A telescoping lower leg on a wearable seat needs a catch that won't wear. Please design it; we build 1,000 a year.

Take the knee axis at mid-width as datum, y forward, z up. The shank slides along z in a plastic socket that ends at z −365 and reaches up to z −229. The shank is 40 mm wide, with its back at y −56 and its front at y −32. Its back corners are rounded to 5 mm. Its spring button, 11.5 × 8.5 mm, points backward at x 0 and must catch at z −257, −286, −315 and −344. A steel key in the button, 8 mm wide, carries 589 N against whatever lies above it.

At the longest setting the shank also pries the socket's mouth open toward the back with about 600 N, and twice that when someone sits down hard. The socket offers a 10 mm peg on each side, at y −43.5, z −355.6. It is moulded in two halves, which close on the catch from the sides and can be grooved to hold its edges.

There is room back to y −59.7 and out to x ±23. Expect dust and sweat.

Two loads meet here: a key pressing on an edge, and a mouth being pried open. One bent steel plate can take both.

It is 1.5 mm thick, 40 mm wide above its foot and 135.5 mm high. Four windows, 12.1 × 9.1 mm, clear the button by 0.3 mm a side. Their 1.5 mm corners leave 9.1 mm of straight edge, so the 8 mm key bears flat: 589 / (8 × 1.5) = 49 MPa.

At the foot, two flanges 18 mm high turn forward round the shank to form a U. A 10.2 mm hole in each hooks on the socket's peg, so the prying pulls on steel rather than spreading plastic. Bending there is estimated at 360 MPa, doubled on sitting down, and is still to be tested. That calls for 42CrMo4 at 40 HRC.

The blank is laser-cut and bent while soft, with a 3 mm inside radius and reliefs at the bends' ends. Then it is hardened, blasted clean rather than pickled, and given a zinc-flake coat of about 10 µm. Blackening would hardly resist sweat, and a rusty edge would wear the catch. Blasting and this coat put no hydrogen into the hard steel, and where the key rubs an edge bare, the zinc beside it still protects the steel. The sizes here are those of the bare plate; coated, its windows clear the button by 0.29 mm a side. Slots beside the windows save weight.

The part in CadQuery (millimetres):

```python
"""Detent plate, drawn lying down: X runs across, Y is the brief's z, and Z points backward from the plate's front face, at the brief's y -56.2."""

import cadquery as cq

STEEL = 1.5  # bare; the zinc-flake coat adds about 0.01 to each face
LASER_PLAY = 0.2
PLAY = 0.25
SHIN_END = -365
SHANK_PITCH = 29
SHANK_WINDOWS = [-257 - SHANK_PITCH * i for i in range(4)]
SHANK_SIZE = 2
SHANK_BUTTON = SHANK_WINDOWS[SHANK_SIZE]
SHANK_Y = -44
SHANK_W = 40
SHANK_D = 24
SHANK_BACK = SHANK_Y - SHANK_D / 2
SHANK_TOP = SHANK_BUTTON + 28
SOCKET_TOP = SHANK_TOP + SHANK_PITCH * SHANK_SIZE
DETENT_Y, DETENT_W = SHANK_BACK - 0.2, 40
DETENT_FOOT, DETENT_U, DETENT_BEND = SHIN_END + 0.4, (SHANK_W / 2 + PLAY, 21.6, 18), 3  # inside half width, depth, height; radius
DETENT_PEG, DETENT_PEG_D = (-43.5, DETENT_FOOT + DETENT_U[2] / 2), 10
BUTTON_W = 11.5
BUTTON_H = 8.5
FAR = 80

(half, deep, high), r = DETENT_U, DETENT_BEND
edge, start, top = DETENT_W / 2, half - r, DETENT_FOOT + high

# The plate's back, with reliefs over its bends
shape = [
    (start, DETENT_FOOT),
    (start, top),
    (start - 1, top),
    (start - 1, top + 2),
    (edge, top + 2),
    (edge, SOCKET_TOP - 0.1),
]
plate = (
    cq.Workplane("XY")
    .polyline(shape + [(-x, y) for x, y in reversed(shape)])
    .close()
    .extrude(STEEL)
    .edges("|Z and >Y")
    .fillet(1.5)
    .edges("|Z")
    .filter(lambda e: abs(abs(e.Center().x) - (start - 1)) < 0.01)
    .fillet(0.95)
)

windows = (
    cq.Workplane("XY")
    .pushPoints([(0, z) for z in SHANK_WINDOWS])
    .box(BUTTON_W + 2 * 0.3, BUTTON_H + 2 * 0.3, 4 * STEEL)
    .edges("|Z")
    .fillet(1.5)
)
slots = (
    cq.Workplane("XY")
    .pushPoints([(side * 13, z) for side in (1, -1) for z in (SHANK_WINDOWS[0] - 1, SHANK_WINDOWS[2] + 5)])
    .box(7, 48, 4 * STEEL)
    .edges("|Z")
    .fillet(3.4)
)  # they save weight
plate = plate.cut(windows).cut(slots)

flange = (
    cq.Workplane("XZ", origin=(0, DETENT_FOOT, 0))
    .moveTo(start - 0.5, 0)
    .lineTo(start, 0)
    .tangentArcPoint((half, -r), relative=False)
    .lineTo(half, -deep)
    .lineTo(half + STEEL, -deep)
    .lineTo(half + STEEL, -r)
    .tangentArcPoint((start, STEEL), relative=False)
    .lineTo(start - 0.5, STEEL)
    .close()
    .extrude(-high)
)
plate = plate.union(flange).union(flange.mirror("YZ"))

peg_hole = (
    cq.Workplane("YZ")
    .center(DETENT_PEG[1], DETENT_Y - DETENT_PEG[0])
    .circle((DETENT_PEG_D + LASER_PLAY) / 2)
    .extrude(FAR, both=True)
)

result = plate.cut(peg_hole)
```
